A feed motor in a wire stripping machine slides sideways to tension its belt, and is then clamped. Only the motor's side can be reached with a tool. This part takes the clamping screws on the far side.

- Motor: NEMA 23, with four holes for M4 screws on a 47.14 mm square.
- Between the motor and this part lies a 5 mm steel plate. It has a 4.5 mm slot for each screw, with 8 mm of travel.
- The motor already carries its belt pulley, with flanges 26 mm across, when this part is fitted over it.
- The pulley's toothed part begins 7 mm in front of the steel plate.
- The belt pulls with up to 180 N: 2 N·m at 11.1 mm radius.
- It must follow the motor along the slots.
- Each machine has two feed motors, so 1,000 are needed a year, for use in a dry workshop.

Four loose nuts would each need a spanner where none can reach. One plate with four M4 threads can't turn, and it slides along with the motor, so a single key from behind tensions the belt.

The plate is 60 mm square, which leaves 6.4 mm of metal beyond the screws' centres. The 28 mm hole in the middle passes over the 26 mm pulley flanges with 1 mm all round, so the pulley can stay on its shaft.

At 5 mm thick it gives each screw seven turns of thread and stays 2 mm behind the pulley's toothed part. To hold 180 N by friction at 0.15, each screw must clamp with 180 / (4 × 0.15) = 300 N, which is little for an M4.

Mild steel is enough for that. The outline and the centre hole are laser cut, the threads are tapped, and zinc plating keeps rust off.

The model, in FreeCAD:

```python
"""Nut plate."""

import FreeCAD as App
import Part
from FreeCAD import Vector

FEED_MOTOR_PULLEY = dict(flange_d=26)
NUT_PLATE_RIM, NUT_PLATE_T = 6.5, 5
NEMA_23 = dict(pitch=47.14, screw=4)


def square(pitch):
    return [(u * pitch / 2, v * pitch / 2) for u in (-1, 1) for v in (-1, 1)]


motor = NEMA_23
pulley = FEED_MOTOR_PULLEY

side = round(motor["pitch"] + 2 * NUT_PLATE_RIM)
plate = Part.makeBox(side, side, NUT_PLATE_T, Vector(-side / 2, -side / 2, 0))
corners = [e for e in plate.Edges if e.BoundBox.ZLength > NUT_PLATE_T / 2]
plate = plate.makeFillet(6, corners)

holes = [Part.makeCylinder(pulley["flange_d"] / 2 + 1, NUT_PLATE_T + 2, Vector(0, 0, -1))]
for x, y in square(motor["pitch"]):
    holes.append(Part.makeCylinder(motor["screw"] / 2, NUT_PLATE_T + 2, Vector(x, y, -1)))

result = plate.cut(holes)
Part.show(result)
```
